Design the tub that holds both front gearmotors of a small inspection crawler. It leads the way, and takes any obstacle that passes between the wheels.

Datum: the tub's middle, over the wheel axle; y toward the nose.
- Two motors back to back, axis at z -3, faces at x ±59. Each has a gearbox 25 x 23 long, then a can 24.4 x 31 long. The face has a 7 mm pilot 2.5 high, and two M3 threads at y ±8.5.
- Wheel adapters turn from x ±62.5 outward.
- A flat cover, 124 x 50, closes the rear at y -18. Its holes for 2.2 mm screws are at (±59.5, ±16), (±45, ±22.5) and (±14.5, ±22.5). Its seats for 3 mm pegs are at (30, 21.5) and (-30, -21.5).
- Motor torque up to 0.45 N·m each. A wrung axle puts 48 N up on one wheel and down on the other, 24 mm outside the motor faces.
- 100 needed a year.

The motors enter from the rear and screw on from the ends, so the part is a tub with one open side. I print it in PETG, nose down, with the opening up.

The walls are 3 mm. At the ends this leaves 0.5 mm to the turning adapters, and M3 x 6 countersunk screws still reach 3 mm into the motors. The screws take the torque: 0.45 N·m over 17 mm is 26 N each. The pilot holes print oval in these upright walls, so they are drilled to 7.1.

Each motor is 54 mm long. A 3 mm cradle rib at x ±18, with 0.1 mm play, backs its can 41 mm from the screwed face. The ribs support only the nose side, so a motor can go in at a slant, shaft first, and swing home.

The nose has 11 mm chamfers with rounded edges, to ride over obstacles. Ribs behind the rim take the cover screws in 1.8 mm holes, and two printed pegs locate the cover.

The part in build123d (millimetres):

```python
"""Front housing."""

import math
from build123d import *

DROP = 3  # the motors lie this far under the middle of their housing
HEIGHT = 50
WALL = 3
SCREW_IN = 2.5  # cover screws from the edge
SCREW_Z = HEIGHT / 2 - SCREW_IN
RIB_R = 2.8  # ribs that the cover screws bite in
PILOT = 1.8
PILOT_DEPTH = 8
PEG_D, PEG_H, PEG_X, PEG_Z = 3, 3, 30, 21.5  # locating pegs
AXLE_W = 124
NOSE, MOUTH = 26, -18
NOSE_CHAMFER, NOSE_R, CROWN_R = 11, 4, 8
END_SCREW_Z = 16
END_SCREWS = [(sx * (AXLE_W / 2 - SCREW_IN), sz * END_SCREW_Z) for sx in (-1, 1) for sz in (-1, 1)]
MID_SCREW_X, FRONT_SCREW_X, REAR_SCREW_X = 14.5, 45, 49.5
MID_SCREWS, FRONT_SCREWS, REAR_SCREWS = ([(sx * x, sz * SCREW_Z) for sx in (-1, 1) for sz in (-1, 1)] for x in (MID_SCREW_X, FRONT_SCREW_X, REAR_SCREW_X))
FRONT_COVER_SCREWS = END_SCREWS + FRONT_SCREWS + MID_SCREWS
AXLE_PEGS = [(PEG_X, PEG_Z), (-PEG_X, -PEG_Z)]
CRADLE_X, CRADLE_T = 18, 3  # motor cradles
MOTOR_X = AXLE_W / 2 - WALL
GEARBOX_D = 25
CAN_D = 24.4
MOTOR_PITCH = 17
MOTOR_HOLE = 7.1  # drilled for the pilot


def at_y(y):
    """The plane at y, with x and z as its axes. It extrudes toward -y, away from the nose."""
    return Plane.XZ.offset(-y)


def at_x(x):
    """The plane at x, with y and z as its axes."""
    return Plane.YZ.offset(x)


def discs(plane, points, d):
    with BuildSketch(plane) as sketch:
        with Locations(*points):
            Circle(d / 2)
    return sketch.sketch


def turned(points):
    """A round piece about z from its half section."""
    with BuildPart() as part:
        with BuildSketch(Plane.XZ):
            Polygon(*points, align=None)
        revolve(axis=Axis.Z)
    return part.part


def countersunk(d, depth):
    """The hole for an ISO 10642 screw, from z = 0 down."""
    mouth, r = 1.12 * d + 0.09, d / 2 + 0.2
    return turned([(0, 0), (mouth, 0), (r, r - mouth), (r, -depth), (0, -depth)])


def peg():
    """A locating peg with its lead-in, standing on z = 0."""
    return turned([(0, 0), (PEG_D / 2, 0), (PEG_D / 2, PEG_H - 0.5), (PEG_D / 2 - 0.5, PEG_H), (0, PEG_H)])


screws = FRONT_COVER_SCREWS

h, c = HEIGHT / 2, NOSE_CHAMFER
with BuildPart() as housing:
    with BuildSketch(Plane.YZ) as outside:
        Polygon((MOUTH, -h), (NOSE - c, -h), (NOSE, c - h), (NOSE, h - c), (NOSE - c, h), (MOUTH, h), align=None)
        fillet(outside.vertices().group_by(Axis.X)[1], CROWN_R)
        fillet(outside.vertices().group_by(Axis.X)[-1], NOSE_R)
    extrude(amount=AXLE_W / 2, both=True)
    with BuildPart(mode=Mode.SUBTRACT):
        h, c, nose = h - WALL, c - WALL * (2 - math.sqrt(2)), NOSE - WALL
        with BuildSketch(Plane.YZ):
            Polygon((MOUTH, -h), (nose - c, -h), (nose, c - h), (nose, h - c), (nose - c, h), (MOUTH, h), align=None)
        extrude(amount=MOTOR_X, both=True)
        extrude(discs(at_y(NOSE), screws + AXLE_PEGS, 2 * RIB_R), amount=NOSE - MOUTH, mode=Mode.SUBTRACT)
        extrude(discs(Plane.YZ, [(0, -DROP)], GEARBOX_D + 1), amount=MOTOR_X, both=True)
        for x in (-CRADLE_X, CRADLE_X):
            with BuildSketch(at_x(x)):
                Rectangle(NOSE, HEIGHT, align=(Align.MIN, Align.CENTER))
                with Locations((0, -DROP)):
                    Circle(CAN_D / 2 + 0.1, mode=Mode.SUBTRACT)
            extrude(amount=CRADLE_T / 2, both=True, mode=Mode.SUBTRACT)
    extrude(discs(at_y(MOUTH), screws, PILOT), amount=-PILOT_DEPTH, mode=Mode.SUBTRACT)
    with Locations(*[Location((x, MOUTH, z), (90, 0, 0)) for x, z in AXLE_PEGS]):
        add(peg())
    for side in (-1, 1):
        with Locations(Location((side * AXLE_W / 2, 0, -DROP), (0, side * 90, 0))):
            r = MOTOR_HOLE / 2
            add(turned([(0, 0), (r, 0), (r, 0.5 - WALL), (r + 0.5, -WALL), (0, -WALL)]), mode=Mode.SUBTRACT)
            with Locations((0, -MOTOR_PITCH / 2), (0, MOTOR_PITCH / 2)):
                add(countersunk(3, WALL), mode=Mode.SUBTRACT)

result = housing.part
```
